The deck of a benchtop chiller is a stainless 304 sheet, 1.21 mm thick, and no fixing may show on its top. This bracket joins its rear to two corner posts.

Measure from mid-width, on the deck's underside, in the plane of the posts' inner faces.

- Deck: its underside is flat to 15 mm rearward, where the skirt's bend begins.
- Posts: they touch the deck and extend 1.5 mm rearward; their inner edges are at x = ±76.2 mm.
- Screws: M4, coming from the rear through the posts at x = ±84 mm, 34.8 mm down. Nobody can reach the inside to hold a nut.
- Earth wire: M4 stud at x = 24 mm, 34.8 mm down.
- Drip hose: at mid-width, 10 mm in front.
- Load: the machine weighs 32 kg empty and 37.3 kg with its coolant, and is lifted by its deck; half, 183 N, hangs here.
- Condensation and spilt glycol are usual. Yearly need: 1,000.

Spot welds leave the deck's top without screws, and they ask for the deck's own metal. So the bracket is stainless 304, 1.21 mm thick, laser-cut, folded and passivated, which also suits the wet place.

A 15 mm lap lies under the deck for the welds and ends 1.2 mm before the skirt's bend. It has to pass between the posts, so it is 148 mm wide and clears each by 2.2 mm. Lower down, the upright leg widens to 186 mm. These ears lie against the posts' inner faces and hold pressed M4 nuts, with 9 mm of sheet beyond each centre. The screws can then be driven from the rear alone.

Lifting bends the fold. Even if the welds pulled at the lap's far edge, 13.8 mm from the leg, the stress would be 183 × 13.8 / (148 × 1.21² / 6) = 70 MPa, a third of the 210 MPa at which 304 yields. A 4 mm hole takes the earth stud. Stud and nuts must be the hardened kinds made for stainless sheet, as common ones are too soft to press into 304.

The model, in CadQuery:

```python
"""Deck rear bracket. Y points to the rear and starts at the leg's front face, 1.21 mm in front of the posts' inner faces."""

import cadquery as cq

PANEL_T = 1.21
STUD_D = 4
CLINCH_HOLE = 5.4
HEIGHT = 536
SCREW_X = 84
DECK_SCREW_Z = 500
DECK_UNDER = HEIGHT - PANEL_T
BRACKET_LAP = 15
BRACKET_W = 148
BRACKET_EAR_H = 24
NUT_EDGE = 9
DECK_EARTH = (24, DECK_SCREW_Z)

drop = DECK_SCREW_Z - DECK_UNDER
bend = 2 * PANEL_T  # outside radius

fold = (
    cq.Workplane("YZ")
    .moveTo(BRACKET_LAP, 0)
    .lineTo(bend, 0)
    .tangentArcPoint((0, -bend), relative=False)
    .lineTo(0, drop)
    .lineTo(PANEL_T, drop)
    .lineTo(PANEL_T, -bend)
    .tangentArcPoint((bend, -PANEL_T), relative=False)
    .lineTo(BRACKET_LAP, -PANEL_T)
    .close()
    .extrude(BRACKET_W / 2, both=True)
)

ears = (
    cq.Workplane("XZ")
    .center(0, drop)
    .rect(2 * (SCREW_X + NUT_EDGE), BRACKET_EAR_H)
    .extrude(-PANEL_T)
    .edges("|Y")
    .fillet(2)
)

result = (
    fold.union(ears)
    .copyWorkplane(cq.Workplane("XZ"))
    .pushPoints([(-SCREW_X, drop), (SCREW_X, drop)])
    .circle(CLINCH_HOLE / 2)
    .cutBlind(-PANEL_T)
    .copyWorkplane(cq.Workplane("XZ"))
    .pushPoints([(DECK_EARTH[0], DECK_EARTH[1] - DECK_UNDER)])
    .circle(STUD_D / 2)
    .cutBlind(-PANEL_T)
)
```
